- A free-running wheel that steers a pool cleaner along the floor.
- It turns on a fixed stainless pin of 5 mm, between two fork cheeks 16 mm apart.
- The pin lies 16 mm above the floor when the machine is level. The wheel must then clear the floor by 1 mm.
- The fork closes over it 18.5 mm above the pin.
- Running load is at most 3 N, at 20 m/min. Set down hard on the pool's edge, it takes 100 N.
- It runs in chlorinated water with fine grit, and gets no grease.
- 100,000 a year.

With no grease, the wheel's own material has to be the bearing. Acetal runs on stainless steel with water alone, and moulds to size.

The pin's height less the 1 mm clearance gives a diameter of 30 mm. The hub is 15 mm wide, so it has 0.5 mm at each cheek, and the tread is slightly narrower, so only the hub can rub. The bore is 5.3 mm, loose enough for grit to wash out. At 100 N the bearing pressure is 100 / (5 × 15) = 1.3 MPa; at 20 m/min the wheel turns at only 212 rpm.

A solid wheel would sink and warp as it cools. This one has a 2.4 mm tread, a 2.2 mm web in the middle and nine 1.6 mm ribs on each face. Both faces are alike, so the mould parts at the middle of the tread and the wheel fits either way round.

CAD program (CadQuery, mm):

```python
"""End wheel. The pin's axis is Z, and z = 0 is the middle of the wheel's width."""

from math import radians, tan
import cadquery as cq

DRAFT, FINE = 1.0, 0.6  # degrees: tread and hub; ribs
PLAY = 0.3  # on the diameter of moulded running fits
END_WHEEL = (30, 15)
AXLE_D = 5
SPOKES = 9


def lean(height, draft=DRAFT):
    return abs(height) * tan(radians(draft))


def spoked_wheel(wheel):
    r, half, bore, hub, web, tread = wheel[0] / 2, wheel[1] / 2, (AXLE_D + PLAY) / 2, AXLE_D, 1.1, 2.4
    slope = lean(half)
    body = (
        cq.Workplane("XZ")
        .polyline([
            (bore, 0),
            (r, 0),
            (r - slope, half - 1),
            (r - 1, half - 0.3),
            (r - tread, half - 0.3),
            (r - tread - slope, web),
            (hub + slope, web),
            (hub, half),
            (bore + 0.4, half),
            (bore + lean(half, 0.55), half - 0.3),
        ])
        .close()
        .revolve(360, (0, 0, 0), (0, 1, 0))
    )
    spokes = (
        cq.Workplane("XY", origin=(0, 0, web))
        .polarArray((hub + r - tread) / 2, 0, 360, SPOKES)
        .rect(r - tread - hub + 1.6, 1.6)
        .extrude(half - 1.5 - web, taper=FINE)
    )
    return body.union(spokes).mirror("XY", union=True)


result = spoked_wheel(END_WHEEL)
```
